A fogger's grip is a 30 mm tube above its left side. Something must carry that tube and pass its load to the robot's deck.

In mm, u forward and w up from the deck:
- The tube's axis is at w = 265, level, from u = 90 to 328. It lies 2 outside the base's left wall face.
- That 1.5 mm stainless wall is flat, from w = 3 to 170.
- The deck has M6 studs at u = 116 and 224, 29 outside the wall. Their weld collars are 7.5 across.
- M4 screws pass at (123, 20), (147, 20), (113, 66), (137, 66), (200, 66), (224, 66), (72, 152) and (338, 152).
- An igniter mounts outside on M4 threads at (139, 104) and (201, 104).
- Leads pass at (176, 30) in a grommet. Its hole in the wall is 12 mm, and its rim outside is 16 across and 2 thick.
- Load: 200 N sideways at the middle of the tube. 100 a year.

The sideways pull acts 265 mm above the deck, so bending at the bottom sets the thickness. A leg 140 mm wide and 4 mm thick, less its holes near w = 20 to 30, sees about 150 MPa without help from the wall, and the foot about 160 MPa at its stud holes. At 3 mm the foot would reach about 285 MPa, and stainless 304 yields at about 210 MPa.

The yoke is one laser-cut sheet with one fold. A bar, 36 mm high, lies along the wall's top edge. Two posts, 36 mm wide, rise from it to the tube's underside at w = 250 and see about 90 MPa. With 4 mm sheet on the wall, the posts stand exactly under the tube's axis.

The foot turns outwards by 58 mm, with 8 mm holes that clear the studs' collars. A 22 mm window clears the leads' grommet, and the igniter's holes are tapped. It is welded to wall and tube, then brass plated.

CAD program (FreeCAD, mm):

```python
"""Handle yoke. Two posts on a bar, and a leg whose foot is bolted to the deck.

x is u and z is w. y points outwards, and the wall's outer face lies at y = 76.5.
"""

import math
import FreeCAD as App
import Part
from FreeCAD import Vector

STUD_HOLE = 8
CLEAR = {3: 3.4, 4: 4.5, 5: 5.5, 6: 6.6, 8: 9, 10: 11}  # ISO 273 medium
BARREL_W = 152
GUARD_D = 150
GUARD_U = 59
GUARD_L = 292
GUARD_SCREW_IN = 13
BASE_T = 1.5
BASE_U = (-8, 240)
BASE_LEFT = GUARD_D / 2 + BASE_T
SPINE_H = 170
HANDLE_D = 30
HANDLE_W = 265
POSTS_U, POST_W = (125, 290), 36
YOKE_T, YOKE_BAR, YOKE_LEG, YOKE_FOOT = 4, 36, 140, 58  # carries the handle, on the left wall
YOKE_BOLTS = [(BASE_U[1] - u, BASE_LEFT + 29) for u in (16, YOKE_LEG - 16)]
VENT_VALVE_AT = (135, 20)
AIR_PUMP_AT = (125, 66)
VALVE_AT = (212, 66)
UNIT_HOLES = 24
IGNITER_AT = (170, 104)
IGNITER_HOLES = 62
LEADS_AT = (176, 30)
LEADS_WINDOW = 22

X, Y, Z = Vector(1, 0, 0), Vector(0, 1, 0), Vector(0, 0, 1)


def outline(points, x_dir, y_dir):
    """A closed face through points; a third number rounds that corner."""
    corners = [x_dir * p[0] + y_dir * p[1] for p in points]
    bends = []
    for i, p in enumerate(points):
        corner = corners[i]
        if len(p) < 3:
            bends.append([corner])
            continue
        r = p[2]
        back = (corners[i - 1] - corner).normalize()
        ahead = (corners[(i + 1) % len(corners)] - corner).normalize()
        half = back.getAngle(ahead) / 2
        reach = r / math.tan(half)
        middle = corner + (back + ahead).normalize() * (r / math.sin(half) - r)
        bends.append([corner + back * reach, middle, corner + ahead * reach])
    edges = []
    for bend, following in zip(bends, bends[1:] + bends[:1]):
        if len(bend) == 3:
            edges.append(Part.Arc(*bend).toShape())
        edges.append(Part.LineSegment(bend[-1], following[0]).toShape())
    return Part.Face(Part.Wire(edges))


def through(d, point, direction):
    return Part.makeCylinder(d / 2, 3 * YOKE_T, point - direction * YOKE_T, direction)


IGNITER_SCREWS = [(IGNITER_AT[0] + i * IGNITER_HOLES / 2, IGNITER_AT[1]) for i in (-1, 1)]
EARTH_SCREW = (GUARD_U + GUARD_SCREW_IN, BARREL_W)  # also holds the igniter's earth lead
YOKE_SCREWS = [*[(u + i * UNIT_HOLES / 2, w) for u, w in (VENT_VALVE_AT, AIR_PUMP_AT, VALVE_AT) for i in (-1, 1)], (GUARD_U + GUARD_L - GUARD_SCREW_IN, BARREL_W)]

(rear, front), leg, low, top = (GUARD_U, GUARD_U + GUARD_L), BASE_U[1], SPINE_H - YOKE_BAR, HANDLE_W - HANDLE_D / 2
posts = [p for u in POSTS_U[::-1] for p in ((u + POST_W / 2, SPINE_H, 8), (u + POST_W / 2, top), (u - POST_W / 2, top), (u - POST_W / 2, SPINE_H, 8))]
side = [(rear, low, 10), (leg - YOKE_LEG, low, 15), (leg - YOKE_LEG, 0), (leg, 0), (leg, low, 15), (front, low, 10), (front, SPINE_H, 10), *posts, (rear, SPINE_H, 10)]
# the folded sheet, with inner bend radius YOKE_T
section = [
    (BASE_LEFT, top),
    (BASE_LEFT, 0, 2 * YOKE_T),
    (BASE_LEFT + YOKE_FOOT, 0),
    (BASE_LEFT + YOKE_FOOT, YOKE_T),
    (BASE_LEFT + YOKE_T, YOKE_T, YOKE_T),
    (BASE_LEFT + YOKE_T, top),
]

yoke = outline(section, Y, Z).extrude(X * front)
yoke = yoke.common(outline(side, X, Z).extrude(Y * GUARD_D))

holes = []
for points, d in (([*YOKE_SCREWS, EARTH_SCREW], CLEAR[4]), (IGNITER_SCREWS, 4), ([LEADS_AT], LEADS_WINDOW)):
    holes += [through(d, Vector(u, BASE_LEFT, w), Y) for u, w in points]
holes += [through(STUD_HOLE, Vector(u, y, 0), Z) for u, y in YOKE_BOLTS]
yoke = yoke.cut(holes)

result = yoke
Part.show(result)
```
